The outlet of a vacuum pump is an 8 mm hole that needs a one-way leaf. It opens twice a turn, up to 83 times a second, to let out air and oil at up to 150 °C, and closes against 0.9 bar.

Datum: the axis of the M4 screw that clamps the leaf's root; the hole's centre is 22.1 mm away. The machined seat reaches 6 mm round both centres. Halfway between them it extends only 3.85 mm to one side of the centre line, and 8.15 mm to the other. Above the leaf lies a rigid stop: flat for 5.5 mm from the screw's axis, then curved away at 61.5 mm radius through 10°, then straight. Yearly volume is 300,000.

Fatigue sets the thickness. Bent onto the stop, a strip of thickness t sees E·t/2R; at 0.25 mm that is 193,000 × 0.25 / 123, about 390 MPa, which hard 301 spring strip should bear for life. Doubling the thickness would double the stress. Shut, the leaf spans the 8 mm hole under 0.9 bar at only some 30 MPa.

The free end is an 11 mm round, which overlaps the hole by 1.5 mm and stays on the seat. Between the ends the leaf narrows to 7 mm, so it clears the seat's near edge by 0.35 mm and bends easily; 4 mm fillets avoid notches. The root is also an 11 mm round, with a 4.3 mm hole for the screw.

It is blanked along the rolling direction and tumbled, because a sharp sheared edge is where a crack would start.

The part in CadQuery (millimetres):

```python
"""Reed."""

from math import cos, radians, sin, sqrt
import cadquery as cq


def polar(r, angle):
    return cq.Vector(r * cos(radians(angle)), r * sin(radians(angle)), 0)


OFFSET = 17.5
SEAL_ANGLE = 85  # the hole's and the screw's angles are counted from here
ROTOR_AT = polar(OFFSET, SEAL_ANGLE)
REED_R = 29.5
OUTLET_ANGLE = SEAL_ANGLE + 54
REED_SCREW_ANGLE = SEAL_ANGLE + 10
OUTLET_AT, REED_SCREW_AT = (ROTOR_AT + polar(REED_R, a) for a in (OUTLET_ANGLE, REED_SCREW_ANGLE))
REED_L = (OUTLET_AT - REED_SCREW_AT).Length
REED_T = 0.25
REED_END_D = 11
REED_WAIST = 7
REED_HOLE = 4.3


def reed_outline():
    # The waist meets the round ends at this distance from their centres
    x = sqrt((REED_END_D / 2) ** 2 - (REED_WAIST / 2) ** 2)
    return (
        cq.Workplane("XY")
        .moveTo(x, REED_WAIST / 2)
        .lineTo(REED_L - x, REED_WAIST / 2)
        .threePointArc((REED_L + REED_END_D / 2, 0), (REED_L - x, -REED_WAIST / 2))
        .lineTo(x, -REED_WAIST / 2)
        .threePointArc((-REED_END_D / 2, 0), (x, REED_WAIST / 2))
        .close()
    )


# Waisted leaf over the outlet
reed = (
    reed_outline()
    .extrude(REED_T)
    .edges("|Z")
    .fillet(4)
    .faces(">Z")
    .workplane(origin=(0, 0, 0))
    .hole(REED_HOLE)
)

result = reed
```
